This half of a gripper's palm folds between 20° and 64° from level and drives both fingers. Datum: middle of its hinge; X along the axis, Y away from the panel, Z up from its plane.

- Hinge: 4 mm sleeve, put in from -X, round a 3 mm pin, put in from +X, whose 5.1 mm head fills X 16 to 17. The other half's hubs fill X -8.7 to -5.7 and 12.3 to 16; walls, X ±9 to ±12. At 20° the walls' feet stop this half by its back, out to Y -8.
- Finger creases: from X ±20, outward at 32° to the axis, ending at Y -20. Each has a 2 mm pin; the finger's 6 mm knuckles lie 13.7 to 17.7 and 33.7 to 37.7 mm along it. They fold down by up to 135°.
- Drive: 2.5 mm pin, 15 mm from the axis, 43° above the plane; links at X ±6.5 push with 58 N each.
- Spring round the sleeve: 6.8 mm across, 9.5 long, with a 7 mm leg 45° below the plane. Its other leg, on the other half, swings beneath the hub and reaches Y -6.6 at 64°.

Stall moment is 1.7 N m. Ten a year, dry use.

Slanted hinges, lugs and a spring seat in one piece, ten times a year, mean printed PA12 with reamed bores.

The hub is 9 mm across and runs from X -5.4 to 8.7. Its middle is opened to 7.3 mm for the spring and cut away below, where the spring goes in and both legs need room, and 2 mm at each end runs on the sleeve.

Two lugs, 3.4 mm thick, stand just inside the links. Each bears 58 / (2.5 × 3.4) = 7 MPa from its pin.

Each finger crease gets a 15.4 mm middle knuckle between the finger's two, and the edge below is bevelled for the fold. The moment has to reach the pointed corners, far from the hub. So the panel has a keel 5.5 mm below its middle plane, a rounded back above, and an eave that carries on past the creases to Y -26.

The model, in build123d:

```python
"""Front palm."""

from math import atan, cos, degrees, radians, sin, tan
from build123d import *

FOLD = 30
FOLD_SHUT = 64
INNER_ANGLE, OUTER_ANGLE = 32, 54  # cross creases to the spine
PALM_HALF = 20
UPPER_LENGTH = 72
PANEL_WIDTH, PANEL_THICK = 20, 2.4  # spine to free edge
CREASE_GAP = 0.4  # each panel stands back from its crease
BEVEL_FOLD = FOLD_SHUT + 2  # the bevelled edges close up just beyond the stroke
KEEL_DEPTH, KEEL_AT = 5.5, 13  # keel in the trough of each panel, which takes the drive's twist
KEEL_RUN_OUT = 25  # slope of a keel or crown down to a crease
PALM_CROWN, PALM_EAVE, CROWN_R = (16, 5), (26, 3.4), 25  # across and up: the palm's rounded back and its eave stiffen its pointed corners
EAVE_THICK, EAVE_HALF = 1.2, 36
FACE = PANEL_THICK / 2
INNER_RUN = PANEL_WIDTH / tan(radians(INNER_ANGLE))
BARREL_D, LONG_PIN, SHORT_PIN = 6, 24, 18
PIN_D, PIN_RUN = 2, 0.03  # play of the reamed running bores
PIN_HEAD = 1.7
KNUCKLE_RAMP = 12  # slope that leads each knuckle into its panel's face
OUTER_KNUCKLE = 4  # length
THRUST_D, THRUST_PLAY = 4, 0.05  # milled collars on the middle knuckle, and the play at each
END_PLAY, BARREL_PLAY, LEAD_IN, RUN_OUT = 0.3, 0.4, 0.3, 1.2
TOOL_ROOM, HEAD_ROOM = 5.2, 3  # across and along: the edges stand back for the countersink, the pin's head and the pliers
INNER_CREASE = PANEL_WIDTH / sin(radians(INNER_ANGLE))
OUTER_CREASE = PANEL_WIDTH / sin(radians(OUTER_ANGLE))
INNER_BARREL = (INNER_CREASE - LONG_PIN, INNER_CREASE)  # from and to, along the crease
OUTER_BARREL = (OUTER_CREASE - SHORT_PIN, OUTER_CREASE)
POST_WIDTH = 24
CHEEK = 3
SIDE, INSIDE = POST_WIDTH / 2, POST_WIDTH / 2 - CHEEK
HUB_D, END_HUB_D, HUB_LENGTH, HUB_FLAT, HUB_FOOT = 9, 7, 3, 7, 15  # each hub runs flat into the palm, then slopes down to its foot
SPINE_PIN_D, SPINE_PIN_LENGTH = 3, 28
SLEEVE_D = 4  # a push fit in the rear half, shut in by the cheeks
HUB_OUT = INSIDE - END_PLAY
HUB_IN = HUB_OUT - HUB_LENGTH
SPRING_ROOM = (-3.4, 6.7)  # inside the front half's hub
SPRING_BORE, SPRING_SEAT = 7.3, 7.5
SPRING_WIRE = 0.8
SPRING_MEAN = 6
SPRING_RAKE = 45
LUG_REACH, LUG_LEAD, LUG_D, LUG_THICK = 15, 43, 7, 3.4  # the lead is the lug's angle above its panel's plane
LINK_THICK = 1.5
LINK_PIN_D = 2.5
LINK_PIN_LENGTH = 16
LINK_IN = LINK_PIN_LENGTH / 2 - LINK_THICK
LUG_OUT = LINK_IN - END_PLAY
LUG_IN = LUG_OUT - LUG_THICK
ON_FLOOR = (Align.CENTER, Align.CENTER, Align.MIN)
FRONT = -1


def crease_fold(angle, fold=FOLD):
    """How far a crease at that angle to the spine is folded from flat."""
    return 2 * degrees(atan(tan(radians(fold)) / cos(radians(angle))))


def polar(radius, angle):
    return radius * cos(radians(angle)), radius * sin(radians(angle))


def crease(x, angle, side, into):
    """Plane across the crease that leaves the spine at x: its Z runs along the crease, its X into the panel."""
    along, across = polar(1, angle)
    return Plane((x, 0, 0), x_dir=(into * across, -into * side * along, 0), z_dir=(along, side * across, 0))


def spine(side):
    return crease(0, 0, side, -1)


def palm_creases(side):
    return crease(PALM_HALF, INNER_ANGLE, side, -1), crease(-PALM_HALF, 180 - INNER_ANGLE, side, 1)


def knuckle_spans(barrel, outer, play=0):
    """The outer two knuckles of a barrel, or its middle one, each grown by the play."""
    start, end = barrel
    spans = [(start, start + OUTER_KNUCKLE), (end - OUTER_KNUCKLE, end)] if outer else [(start + OUTER_KNUCKLE + END_PLAY, end - OUTER_KNUCKLE - END_PLAY)]
    return [(a - play, b + play) for a, b in spans]


def bore_spans(barrel, outer):
    """The same, with the middle knuckle's thrust collars."""
    return knuckle_spans(barrel, outer, 0 if outer else END_PLAY - THRUST_PLAY)


def pin_hole(outer, pin=PIN_D):
    return pin if outer else pin + PIN_RUN


def pin_way(pin=PIN_D):
    return PIN_HEAD * pin + 2 * END_PLAY


def add_section(side, valley=False, crowned=False):
    """A panel's section, with the keel on the face toward which its spine folds."""
    up = -1 if valley else 1
    back = [(PALM_EAVE[0], PALM_EAVE[1] - EAVE_THICK), PALM_EAVE, PALM_CROWN] if crowned else [(PANEL_WIDTH, FACE)]
    with BuildSketch(Plane.YZ) as section:
        Polygon(*[(side * y, up * z) for y, z in [(0, FACE), (0, -KEEL_DEPTH), (KEEL_AT, -KEEL_DEPTH), (PANEL_WIDTH, -FACE), *back]], align=None)
        if crowned:
            fillet(section.vertices().sort_by(Axis.Y)[-1], CROWN_R)
    extrude(section.sketch, 2 * UPPER_LENGTH, both=True)


def cut_wedge(plane, *corners):
    """Cuts along a whole crease. The corners are (into the panel, toward its outer face)."""
    with BuildSketch(plane) as wedge:
        Polygon(*[(x, plane.y_dir.Z * z) for x, z in corners], align=None)
    extrude(wedge.sketch, 2 * UPPER_LENGTH, both=True, mode=Mode.SUBTRACT)


def cut_bevel(plane, angle, valley=False):
    """Sets the edge back from its crease and bevels the face toward which it folds."""
    out = -HUB_D if valley else HUB_D
    run = HUB_D * tan(radians(crease_fold(angle, BEVEL_FOLD) / 2))
    cut_wedge(plane, (-BARREL_D, out), (-BARREL_D, -out), (CREASE_GAP + run, -out), (CREASE_GAP, 0), (CREASE_GAP, out))


def cut_run_out(plane):
    """Brings the outer face down to the panel's thickness at a crease."""
    cut_wedge(plane, (0, FACE), (CREASE_GAP, FACE), (CREASE_GAP + (HUB_D - FACE) / tan(radians(KEEL_RUN_OUT)), HUB_D), (0, HUB_D))


def add_ramps(plane, barrel, outer, valley=False):
    """Blends this panel's knuckles into the face that is away from the fold."""
    up = plane.y_dir.Z * (-1 if valley else 1)
    x, z = polar(BARREL_D / 2, 90 - KNUCKLE_RAMP)
    for start, end in knuckle_spans(barrel, outer):
        with BuildSketch(plane.offset(start)) as ramp:
            Polygon((0, 0), (x, up * z), (x + (z - FACE) / tan(radians(KNUCKLE_RAMP)), up * FACE), align=None)
        extrude(ramp.sketch, end - start, dir=plane.z_dir)


def cut_outline(*corners):
    with BuildSketch() as outline:
        Polygon(*corners, align=None)
    extrude(outline.sketch, HUB_D, both=True, mode=Mode.INTERSECT)


def cut_back(plane, span, depth):
    """A square notch in the edge."""
    with BuildSketch(plane.offset(span[0])) as notch:
        Rectangle(2 * depth, 2 * HUB_D)
    extrude(notch.sketch, span[1] - span[0], mode=Mode.SUBTRACT)


def add_round(plane, span, diameter, mode=Mode.ADD):
    with BuildSketch(plane.offset(span[0])) as section:
        Circle(diameter / 2)
    extrude(section.sketch, span[1] - span[0], mode=mode)


def cut_lead_in(mouth, diameter):
    """Chamfers a bore that runs along the plane's Z."""
    with Locations(mouth):
        Cone(diameter / 2 + LEAD_IN, diameter / 2 - LEAD_IN, 2 * LEAD_IN, align=ON_FLOOR, mode=Mode.SUBTRACT)


def cut_bore(plane, spans, diameter, past=0):
    """One bore through these spans, with a lead-in at both ends of each."""
    add_round(plane, (spans[0][0] - past, spans[-1][1] + past), diameter, Mode.SUBTRACT)
    for start, end in spans:
        cut_lead_in(plane.offset(start), diameter)
        cut_lead_in(plane.offset(end).reverse(), diameter)


def add_hinge(plane, barrel, outer, slant=None, pin_end=1):
    """Notches for the mate's knuckles, then this panel's own with their bore.
    slant: the angle at which the mate slides in. pin_end: the end of the barrel that the pin enters."""
    room = BARREL_D + 2 * BARREL_PLAY
    for start, end in knuckle_spans(barrel, not outer, END_PLAY):
        past = BARREL_D if end > barrel[1] and barrel in (INNER_BARREL, OUTER_BARREL) else 0
        with BuildSketch(plane.offset(start)) as notch:
            Rectangle(room, 2 * HUB_D)
            if slant:
                Rectangle(2 * room, room, rotation=plane.y_dir.Z * (slant - 90), align=(Align.MIN, Align.CENTER))
        extrude(notch.sketch, end - start + past, mode=Mode.SUBTRACT)
    if outer:
        add_round(plane, (barrel[pin_end] - HEAD_ROOM, barrel[pin_end] + HEAD_ROOM), TOOL_ROOM, Mode.SUBTRACT)
    else:
        add_round(plane, bore_spans(barrel, outer)[0], THRUST_D)
    for span in knuckle_spans(barrel, outer):
        add_round(plane, span, BARREL_D)
    cut_bore(plane, bore_spans(barrel, outer), pin_hole(outer), RUN_OUT)


def lug_axis(side):
    """Plane across the link pin of a palm half; its Z runs along the span."""
    return Plane((0, *polar(LUG_REACH, 90 - side * (90 - LUG_LEAD))), x_dir=(0, 1, 0), z_dir=(1, 0, 0))


LUGS = [(-LUG_OUT, -LUG_IN), (LUG_IN, LUG_OUT)]
FRONT_HUB, REAR_HUB, END_HUB = (END_PLAY - HUB_IN, HUB_OUT), (-HUB_OUT, -HUB_IN), (SIDE + END_PLAY, SPINE_PIN_LENGTH - SIDE)
side = FRONT

axis, corners = Plane.YZ, [(PALM_HALF, 0), (PALM_HALF + INNER_RUN, side * PANEL_WIDTH), (EAVE_HALF, side * PALM_EAVE[0])]
if side == FRONT:
    hubs, notches = [(FRONT_HUB, HUB_D)], [((-END_HUB[0], FRONT_HUB[0]), HUB_D), ((HUB_OUT, END_HUB[0]), HUB_D), ((END_HUB[0], END_HUB[1] + END_PLAY), END_HUB_D)]
else:
    hubs, notches = [(REAR_HUB, HUB_D), (END_HUB, END_HUB_D)], [((-END_HUB[0], -HUB_OUT), HUB_D), ((-HUB_IN, END_HUB[0]), HUB_D)]
leg_root = Vector(polar((SPRING_MEAN + SPRING_WIRE) / 2, 90 - side * SPRING_RAKE))
leg_end = leg_root + Vector(polar(SPRING_SEAT, 90 - side * (90 + SPRING_RAKE)))
lug = Vector(lug_axis(side).origin.Y, lug_axis(side).origin.Z)
with BuildPart() as palm:
    add_section(side, crowned=True)
    for plane in palm_creases(side):
        cut_run_out(plane)
        add_ramps(plane, INNER_BARREL, outer=False)
    cut_outline(*corners, *[(-x, y) for x, y in corners[::-1]])
    cut_bevel(spine(side), 0)
    for plane in palm_creases(side):
        cut_bevel(plane, INNER_ANGLE)
        add_hinge(plane, INNER_BARREL, outer=False)
    for (start, end), diameter in hubs:
        with BuildSketch(axis.offset(start)):
            Polygon((0, 0), (0, diameter / 2), (side * HUB_FLAT, diameter / 2), (side * HUB_FOOT, FACE), (side * HUB_FOOT, 0), align=None)
            Circle(diameter / 2)
        extrude(amount=end - start)
    for start, end in LUGS:
        with BuildSketch(axis.offset(start)):
            Polygon((side * HUB_D / 2, 0), (side * HUB_FOOT, 0), lug + Vector(side * LUG_D / 2, 0), lug + Vector(polar(LUG_D / 2, 90 + side * 70)), align=None)
            with Locations(lug):
                Circle(LUG_D / 2)
        extrude(amount=end - start)
    for span, diameter in notches:
        cut_back(axis, span, diameter / 2 + BARREL_PLAY)
    add_round(axis, (END_HUB[1], PALM_HALF + INNER_RUN), pin_way(SPINE_PIN_D), Mode.SUBTRACT)
    add_round(axis, (-PALM_HALF - INNER_RUN, -END_HUB[0]), SLEEVE_D + 2 * END_PLAY, Mode.SUBTRACT)
    cut_bore(lug_axis(side), LUGS, pin_hole(False, LINK_PIN_D))
    with BuildSketch(axis.offset(SPRING_ROOM[0])):  # room for the spring, open below
        Polygon((0, 0), leg_root, leg_end, (leg_end.X, -HUB_D), (-side * HUB_D, -HUB_D), (-side * HUB_D, 0), align=None)
        Circle(SPRING_BORE / 2)
    extrude(amount=SPRING_ROOM[1] - SPRING_ROOM[0], mode=Mode.SUBTRACT)
    if side == FRONT:
        cut_bore(axis, [(FRONT_HUB[0], SPRING_ROOM[0]), (SPRING_ROOM[1], FRONT_HUB[1])], pin_hole(False, SLEEVE_D))
    else:
        cut_bore(axis, [REAR_HUB], pin_hole(True, SLEEVE_D))
        cut_bore(axis, [END_HUB], pin_hole(True, SPINE_PIN_D))

result = palm.part
```
